A servo under a drone's wing moves the aileron through a rod. This part takes the rod's force and closes the aileron's inner end. Datum: the hinge line; distances run aft and down.

- The rod runs fore and aft. Its ball link is held by an M2 screw directly below the hinge line, 27.3 mm down. The link's ball is 5 mm wide and bears on this part's inboard face.
- The aileron's spar ends 6.5 mm aft.
- The skins' inner faces leave 17 mm of depth there, tapering to 3.2 mm at 60 mm aft. The lower one is 17.4 mm down.
- The lower skin can be slotted.
- The servo stalls at 2.2 N·m on a 19 mm arm, so the rod pushes or pulls with up to 116 N.
- Travel is 20° each way.
- 300 pieces a year, exposed to rain.

One flat plate can be both end rib and lever, which saves a joint where the force enters. It is cut by laser from 2 mm aluminium 6061-T6 and primed all over, so that it stands rain and bonds to the skins. Phenolic laminate of the same thickness would save about 2 of its 4 g, but the sum below shows that it is too weak for the horn.

The rib part fills the tapering room between the skins, from just behind the spar. From it the horn passes down through the lower skin, 16 mm long there, and reaches forward to the eye. With the eye straight below the hinge, equal rod travel gives nearly equal angles up and down.

The most stressed section, 8.5 × 2 mm, lies between the eye and the skin. The rod's line passes 5.2 mm from its middle, so bending gives 116 × 5.2 / 24 = 25 MPa, and the force along the horn adds 6. The ball's centre also stands 3.5 mm to the side of the plate's middle, which bends the horn sideways. The horn slopes at 28°, so this adds 116 × 3.5 × cos 28° / 5.7 = 63 MPa, which makes 94 in all. Phenolic laminate breaks at about 100 to 135 MPa in bending, so a horn of it would have a factor of only 1.1 to 1.4 when the servo stalls, and a flight control needs at least 1.5. Aluminium 6061-T6 yields at about 240 MPa, 2.5 times the stress. The eye is 8 mm across with a 2.2 mm hole, which leaves 2.9 mm of material round the screw. The M2 screw's bearing pressure in the hole is 116 / (2 × 2) = 29 MPa.

CAD program (build123d, mm):

```python
"""Aileron horn. The end rib of a control surface, with its horn; the origin is on the hinge line. The plate lies flat, with x aft and y up."""

import functools
import math
from bisect import bisect
from dataclasses import dataclass
from build123d import *

GLUE, BUTT_GLUE = 0.1, 0.15  # bond lines: on a face, and between the edges of two formed halves
CLEAR = {2: 2.2, 3: 3.4, 4: 4.5, 5: 5.5}  # clearance holes
SPAN, ROOT_X, WING_Z = 3000, 120, 420
TIP_X = SPAN / 2
WING_SKIN, NOSE_TUBE = 0.35, (10, 0.5)  # both skins lap onto a tube in the leading edge
NOSE_R = NOSE_TUBE[0] / 2 + GLUE + WING_SKIN
WING_TOP = ((0, 3.5, NOSE_R), (7.6, 7.7, 60), (13.6, 9.5, 120), (22, 10.9, 210), (35.6, 11.6, 400), (52, 10.8, 360), (66.4, 8.6, 300))  # corners in per cent of the chord, and their radii
WING_BOTTOM = ((0, 3.5, NOSE_R), (8.4, 0.7, 65), (16.4, 0, 240))
WEB_T = 3
TIP_RIB_T = 2
TIP_RECESS = 2
SKIN_END = TIP_X - TIP_RECESS - TIP_RIB_T - GLUE  # the tip ribs cover the skins' ends
TRAIL_HEAD = 2
TRAIL_BLUNT = 1.5
FLAP_KNUCKLE_R = 1.3
FLAP_GAP = 0.6
HORN_T = 2  # aluminium 6061-T6, cut by laser and primed all over; phenolic laminate is too weak
COVER_T = 1.2
TRAIL_LAP = 0.4  # an upper tail skin ends on the lower one, so far ahead of its edge


@functools.cache
def aerofoil(table):
    """Points and directions along the curved part of one side of a section of unit chord."""
    points = [Vector(u / 100, h / 100) for u, h in table]
    curve = Edge.make_spline(points, [Vector(0, math.copysign(1, points[1].Y - points[0].Y)), (Vector(1, 0) - points[-1]).normalized()], scale=False)
    return [(curve.position_at((k / 120) ** 1.8), curve.tangent_at((k / 120) ** 1.8)) for k in range(121)]


@dataclass(frozen=True)
class Panel:
    """A straight tapered lifting surface: x along it, y aft, z out of its upper side. way is 1 for the upper side and -1 for the lower."""

    x: tuple
    lead: tuple
    trail: tuple
    base: float
    top: tuple
    bottom: tuple
    skin: float
    blunt: float  # the trailing edge's depth
    rib_tail: float  # a rib's depth at its rear end

    def between(self, pair, x):
        return pair[0] + (pair[1] - pair[0]) * (x - self.x[0]) / (self.x[1] - self.x[0])

    def table(self, way):
        return self.top if way > 0 else self.bottom

    def slope(self, way):
        u, h = self.table(way)[-1]
        return -h / (100 - u)

    def chord(self, x):
        """To where both sides would meet, a little behind the blunt trailing edge."""
        return self.between(self.trail, x) - self.between(self.lead, x) + self.blunt / (self.slope(-1) - self.slope(1))

    def skin_end(self, x, way):
        return self.between(self.trail, x) - TRAIL_LAP * (way > 0)

    def height(self, x, y, way, inset=0.0):
        chord, samples = self.chord(x), aerofoil(self.table(way))
        u = (y - self.between(self.lead, x)) / chord
        k = bisect([p.X for p, _ in samples], u)
        a, b = (samples[k - 1][0], samples[k][0]) if k < len(samples) else (samples[-1][0], Vector(1, 0))
        slope = (b.Y - a.Y) / (b.X - a.X)
        return self.base + chord * (a.Y + slope * (u - a.X)) - way * inset * math.hypot(1, slope)

    def thins_to(self, x, thick, inset):
        """The y at which the room inside is that thick."""
        y = self.between(self.trail, x)
        return y - (thick - self.height(x, y, 1, inset) + self.height(x, y, -1, inset)) / (self.slope(-1) - self.slope(1))

    def side(self, x, way, inset, end):
        """Points (y, z) of one side from the nose to y = end."""
        chord, lead = self.chord(x), self.between(self.lead, x)
        curve = [(lead + chord * p.X + way * inset * t.Y, self.base + chord * p.Y - way * inset * t.X) for p, t in aerofoil(self.table(way))[::5]]
        return [*curve, (end, self.height(x, end, way, inset))]

    @staticmethod
    def edges(points):
        return [Edge.make_spline(points[:-1], parameters=list(range(len(points) - 1))), Edge.make_line(*points[-2:])]

    def outline(self, x, inset, end, place=None):
        """The whole section, closed at y = end."""
        place = place or (lambda y, z: Vector(x, y, z))
        upper, lower = ([place(*p) for p in self.side(x, way, inset, end)] for way in (1, -1))
        return Wire([*self.edges(upper), Edge.make_line(upper[-1], lower[-1]), *self.edges(lower)])

    def solid(self, x0, x1, inset=0.0, thick=0.0):
        ends = [self.thins_to(x, thick, inset) if thick else self.between(self.trail, x) for x in (x0, x1)]
        return Solid.make_loft([self.outline(x, inset, end) for x, end in zip((x0, x1), ends)], True)

    def skin_side(self, x, way, inset):
        return self.side(x, way, inset, self.between(self.trail, x))

    def layer(self, x0, x1, way, outer, inner):
        """One side's shell between two insets."""
        sections = []
        for x in (x0, x1):
            a, b = ([Vector(x, *p) for p in self.skin_side(x, way, inset)] for inset in (outer, inner))
            sections.append(Wire([*self.edges(a), Edge.make_line(a[-1], b[-1]), *self.edges(b), Edge.make_line(b[0], a[0])]))
        return Solid.make_loft(sections, True)

    def on(self, x, y, way, inset):
        """A place on one side, its z pointing out of the skin."""
        rise = self.height(x, y + 0.5, way) - self.height(x, y - 0.5, way)
        return Plane((x, y, self.height(x, y, way, inset)), x_dir=(1, 0, 0), z_dir=(0, -way * rise, way)).location

    @property
    def parting(self):
        """The plane through leading and trailing edge, where the skins meet."""
        nose, tip = (Vector(x, self.between(self.lead, x), self.base + self.chord(x) * self.top[0][1] / 100) for x in self.x)
        tail = Vector(self.x[0], self.trail[0], self.height(self.x[0], self.trail[0], -1, self.skin))
        up = (tip - nose).cross(tail - nose).normalized()
        return Plane(nose, x_dir=Vector(1, 0, 0) - up * up.X, z_dir=up).location


@dataclass(frozen=True)
class SheetPanel(Panel):
    """Its skins are stretch-formed sheet: flats between round corners, each of one radius from root to tip"""

    def slope(self, way):
        u, h, _ = self.table(way)[-1]
        return -h / (100 - u)

    def angles(self, way):
        """Of each flat, from the nose aft."""
        rows = [*self.table(way), (100, 0)]
        return [math.atan2(b[1] - a[1], b[0] - a[0]) for a, b in zip(rows, rows[1:])]

    @property
    def nose(self):
        """The centre of the nose, from where the two foremost flats would meet."""
        upper, lower = self.angles(1)[0], self.angles(-1)[0]
        return Vector(math.cos((upper + lower) / 2), math.sin((upper + lower) / 2)) * self.top[0][2] / math.sin((upper - lower) / 2)

    def chord(self, x):
        return super().chord(x) + self.nose.X - self.top[0][2]

    def corner(self, x, row):
        return Vector(self.between(self.lead, x) + self.top[0][2] - self.nose.X + self.chord(x) * row[0] / 100, self.base + self.chord(x) * row[1] / 100)

    def arcs(self, x, way, short=0.0):
        """Centre (y, z), radius, and the angles of the skin at both ends of each corner; the nose stops short by that angle."""
        rows, angles = self.table(way), self.angles(way)
        arcs = [(self.corner(x, rows[0]) + self.nose, rows[0][2], way * (math.pi / 2 - short), angles[0])]
        for row, a, b in zip(rows[1:], angles, angles[1:]):
            arcs.append((self.corner(x, row) - skin_normal((a + b) / 2, way) * row[2] / math.cos((a - b) / 2), row[2], a, b))
        return arcs

    def height(self, x, y, way, inset=0.0):
        for centre, radius, a, b in self.arcs(x, way):
            start, end = (centre + skin_normal(angle, way) * (radius - inset) for angle in (a, b))
            if y < start.X:
                return start.Y + (y - start.X) * math.tan(a)
            if y < end.X:
                return centre.Y + way * math.sqrt((radius - inset) ** 2 - (y - centre.X) ** 2)
        return end.Y + (y - end.X) * math.tan(b)

    def side(self, x, way, inset, end, gap=0.0):
        """With a gap, it starts that far from the skins' butt joint, whose plane falls aft with the leading edge."""
        fall = self.corner(self.x[1], self.top[0]) - self.corner(self.x[0], self.top[0])
        short = (gap + way * inset * fall.Y / fall.X) / (NOSE_R - inset) if gap else 0
        points = [centre + skin_normal(angle, way) * (radius - inset) for centre, radius, a, b in self.arcs(x, way, short) for angle in (a, (a + b) / 2, b)]
        return [*((p.X, p.Y) for p in points), (end, self.height(x, end, way, inset))]

    def skin_end(self, x, way):
        return self.between(self.trail, x) - TRAIL_HEAD - GLUE

    def skin_side(self, x, way, inset):
        return self.side(x, way, inset, self.skin_end(x, way), BUTT_GLUE / 2)

    @staticmethod
    def edges(points):
        return [edge for k in range(0, len(points) - 1, 3) for edge in (Edge.make_three_point_arc(*points[k:k + 3]), Edge.make_line(*points[k + 2:k + 4]))]

    @property
    def parting(self):
        return Pos(self.x[0], self.lead[0], self.base)


def skin_normal(angle, way):
    return Vector(-math.sin(angle), math.cos(angle)) * way


@dataclass(frozen=True)
class Flap:
    """A control surface with its servo, in its panel's coordinates."""

    panel: Panel
    hinge_y: float
    cut: tuple  # the cut-out in the panel
    x: tuple
    throw: float
    gap: tuple  # the lower skins' edges before and behind the hinge line
    hinges: tuple
    horn_x: float
    servo: tuple  # length, thickness and height of the case, output's distance from its front end
    output: tuple  # y and z of the servo's shaft, length of its arm
    window: tuple  # the hatch, from the horn and the output: x0, x1, y0, y1
    bay: tuple  # the opening behind it
    screws: tuple  # the hatch's screws: two x, two y

    def hinge(self, x):
        """A place on the hinge line: x along it, z square to the upper skin."""
        panel, drop = self.panel, self.panel.skin + GLUE + FLAP_KNUCKLE_R
        a, b = (Vector(v, self.hinge_y, panel.height(v, self.hinge_y, 1, drop)) for v in (x, x + 1))
        return Plane(a, x_dir=b - a, z_dir=(b - a).cross(Vector(0, 1, panel.slope(1)))).location

    @property
    def frame(self):
        """On the hinge line at the horn, with y aft."""
        line = Plane(self.hinge(self.horn_x))
        return Plane(line.origin, x_dir=line.x_dir, z_dir=line.x_dir.cross(Vector(0, 1, 0))).location

    @property
    def shaft(self):
        return self.frame * Pos(0, self.output[0] - self.hinge_y, self.output[1] - self.frame.position.Z)

    @property
    def pins(self):
        """The linkage's joints: on the servo's arm, and on the horn."""
        arm = self.shaft * Pos(0, 0, -self.output[2])
        return arm, arm * Pos(0, self.hinge_y - self.output[0], 0)

    @property
    def lugs(self):
        length, _, high, nose = self.servo
        return [self.shaft * Pos(5 + high / 2, y, 0) for y in (-nose - 3, length - nose + 3)]

    @property
    def cover_screws(self):
        return [self.panel.on(self.horn_x + x, self.output[0] + y, -1, self.panel.skin + GLUE - COVER_T) for x in self.screws[0] for y in self.screws[1]]

    def box(self, sizes, grow=0.0):
        x0, x1, y0, y1 = sizes
        return self.horn_x + x0 - grow, self.horn_x + x1 + grow, self.output[0] + y0 - grow, self.output[0] + y1 + grow

    def skin_edge(self, way):
        """Where the panel's skin ends ahead of the surface."""
        slope = -self.panel.slope(1)
        return self.hinge_y - FLAP_GAP + FLAP_KNUCKLE_R * slope if way > 0 else self.hinge_y - self.gap[0]


WING = SheetPanel((ROOT_X, TIP_X), (447, 527), (789, 757), WING_Z, WING_TOP, WING_BOTTOM, WING_SKIN, TRAIL_BLUNT, 3.2)
AILERON = Flap(WING, 704, (724, TIP_X + 20), (732, SKIN_END), 20, (4, 3.5), (770, 1010, 1215, 1460), 732.5,
               (36, 15, 30, 9), (645, 429.5, 19), (-5, 42, -26, 44), (-2, 38, -17, 35), ((8, 36), (-21.5, 39.5)))


def make_plate(outline, thick):
    """A flat piece, symmetric about z = 0, so that it serves on both sides."""
    with BuildPart() as plate:
        extrude(outline, amount=thick / 2, both=True)
    return plate.part


def horn_root(flap):
    """From where to where the horn passes the lower skin."""
    start = flap.hinge_y + flap.gap[1] + WEB_T + GLUE
    return start, start + 16


def flap_rib_points(flap, x):
    panel, inset = flap.panel, flap.panel.skin + GLUE
    start, end = horn_root(flap)[0], panel.thins_to(x, panel.rib_tail if panel is WING else 2, inset)
    return [(y, panel.height(x, y, way, inset)) for y, way in ((start, -1), (end, -1), (end, 1), (start, 1))]


flap = AILERON

points, (start, end) = flap_rib_points(flap, flap.horn_x + HORN_T), horn_root(flap)
eye, skin = (flap.hinge_y, flap.output[1] - flap.output[2]), flap.panel.height(flap.horn_x, start, -1) - 0.6
with BuildSketch() as outline:
    with Locations((-flap.hinge_y, -flap.frame.position.Z)):
        Polygon(*points, align=None)
        Polygon((start, points[0][1] + 3), (start, skin), (eye[0] - 1, eye[1] + 3.8), (eye[0] + 1, eye[1] - 3.8), (end, skin - 1), (end, points[0][1] + 3), align=None)
        with Locations(eye):
            Circle(4)
            Circle(CLEAR[2] / 2, mode=Mode.SUBTRACT)

result = make_plate(outline.sketch, HORN_T)
```
